Solvent fittings in an instrument's wet bay may drip, and this trough must catch the liquid until a sensor stops the 100 mL/min pump. Take y in mm from the tower's slotted wall and heights from the bay's floor. Two valves have ports out to y 145, 67 to 89 up; a port strip has its rear connections at y 156, about 230 up. End plates 32 mm wide, from y 115 to 147 and 23 high, are welded on at x -100 and 140 and hold the trough; its floor lies 3 up, over air slots. Each plate has a 3.4 mm screw hole, centred 19 up. The bay floor's edge turns up at y 150. Beyond it lies a flange whose screws reach height 24, and the side cover's inner face is at y 166.5. Yearly need: 300.

The strip's connections lie beyond the upturned edge, where a trough can't stand. So I keep the trough inside it, with walls at y 115 and 147, and add a lip that climbs over the flange. The lip starts at height 24 and rises 9 mm over 18 mm, so drips run back. It ends at y 165, which is 9 mm past the connections and just short of the cover.

Stainless 304 of 1 mm stands up to solvent without paint. It is laser cut and folded along its length only; the ends stay open for the welded plates, which avoids slits at folded corners. Passivation follows the welding.

Inside, 240 x 30 x 13.3 mm holds 96 mL up to the screw holes in the end plates. That is nearly a minute of full pump flow, ample time for the sensor to act.

CAD program (build123d, mm):

```python
"""Drip tray. y = 0 is the tower's slotted wall, and z = 137 the bay's floor."""

import math
from build123d import *

THIN = 1
DRIP_X, DRIP_Y, DRIP_Z, DRIP_LIP = (-100, 140), (115, 147), (140, 160), (165, 170)
ACROSS = {"X": lambda u, v, w: Vector(w, u, v), "Y": lambda u, v, w: Vector(u, w, v), "Z": lambda u, v, w: Vector(u, v, w)}


def fold(axis, points, lo, hi, t, radius=None):
    """Sheet bent along a line of points, from lo to hi on the axis. The metal lies left of the line; the inside radius is t if none is given."""
    points, sides, radius = [Vector(p) for p in points], [], radius or t
    ways = [(b - a).normalized() for a, b in zip(points, points[1:])]
    left = [Vector(-w.Y, w.X) for w in ways]
    place = lambda p: ACROSS[axis](p.X, p.Y, lo)
    for side in (0, t):
        start, edges = points[0] + left[0] * side, []
        last = start
        for k, corner in enumerate(points[1:-1]):
            turn = math.atan2(ways[k].cross(ways[k + 1]).Z, ways[k].dot(ways[k + 1]))
            reach = radius + t if turn > 0 else -radius
            centre = corner - ways[k] * abs(reach * math.tan(turn / 2)) + left[k] * reach
            a, middle, b = (centre + n.normalized() * (side - reach) for n in (left[k], left[k] + left[k + 1], left[k + 1]))
            edges += [Edge.make_line(place(last), place(a)), Edge.make_three_point_arc(place(a), place(middle), place(b))]
            last = b
        end = points[-1] + left[-1] * side
        sides.append((place(start), place(end), [*edges, Edge.make_line(place(last), place(end))]))
    (a0, a1, one), (b0, b1, other) = sides
    extrude(Face(Wire([*one, Edge.make_line(a1, b1), *other, Edge.make_line(a0, b0)])), amount=hi - lo, dir=ACROSS[axis](0, 0, 1))


(inner, outer), (floor, rim) = DRIP_Y, DRIP_Z
with BuildPart() as tray:  # lies under the selectors; its lip reaches under the port strip
    fold("X", [(inner, rim), (inner, floor), (outer, floor), (outer, rim + 1), DRIP_LIP], *DRIP_X, THIN)

result = tray.part
```
